On a drain valve, this part keeps the spindle from being screwed right out and holds the valve to the cabinet's back panel. Measured outward from the valve body's end face (mm), the 1 mm panel lies at 0 to 1 with a 15 mm hole; the body behind it is 20 mm across and has an M12 × 1 internal thread from its face. The spindle runs in the same thread, has an 8 mm stem through the middle and a shoulder at −9 when shut, which must stop at −6 after three turns. A 26 mm knob starts at 4 and is fitted last. Users apply up to 0.5 N m. The place is dry, behind the spindle's seal, and 2,000 are made a year.

One flanged, threaded ring does both jobs. It is turned from brass C360, which cuts cleanly.

The M12 × 1 shank ends at −6, so its end face is the stop. At 0.5 N m the shoulder pushes with some 270 N, taking 0.15 for friction. Over the 37 mm² face between bore and chamfer that is about 7 MPa.

The flange is 22 mm across and 2 mm thick. It covers the panel's 15 mm hole and clamps the panel against the body, leaving 1 mm below the knob. A 2 mm relief under the flange lets the thread run out, so the flange seats flat. The 8.3 mm bore clears the stem.

Two 2.5 mm holes, 17 mm apart, take a pin spanner. The opening spindle rubs in the direction that unscrews the bonnet, so it has to be tightened well beyond 0.5 N m.

The model, in FreeCAD:

```python
"""Bonnet."""

import FreeCAD as App
import Part
from FreeCAD import Vector

T = 1
VALVE_THREAD = 12
BONNET_D, BONNET_H, BONNET_L, SPANNER_HOLES, SPANNER_D = 22, 2, 6, [(-8.5, 0), (8.5, 0)], 2.5
STEM_D = 8
GROOVE_W = 2
BONNET = [(5.4, -BONNET_L), (6, 0.6 - BONNET_L), (6, T), (BONNET_D / 2, T), (BONNET_D / 2, T + BONNET_H)]
BONNET_BORE = STEM_D + 0.3
RELIEF_D = 10.6


def pins(points, d, z, depth):
    """Upright cylinders from height z, to cut holes with."""
    return [Part.makeCylinder(d / 2, depth, Vector(x, y, z)) for x, y in points]


def turned(outline, bore=0):
    points = [(bore / 2, outline[0][1]), *outline, (bore / 2, outline[-1][1])]
    points.append(points[0])
    profile = Part.Face(Part.makePolygon([Vector(r, 0, z) for r, z in points]))
    return profile.revolve(Vector(0, 0, 0), Vector(0, 0, 1), 360)


bonnet = turned(BONNET, BONNET_BORE)
bonnet = bonnet.cut(turned([(VALVE_THREAD, T - GROOVE_W), (VALVE_THREAD, T)], RELIEF_D))
bonnet = bonnet.cut(pins(SPANNER_HOLES, SPANNER_D, 0, T + BONNET_H + 1))

result = bonnet.removeSplitter()
Part.show(result)
```
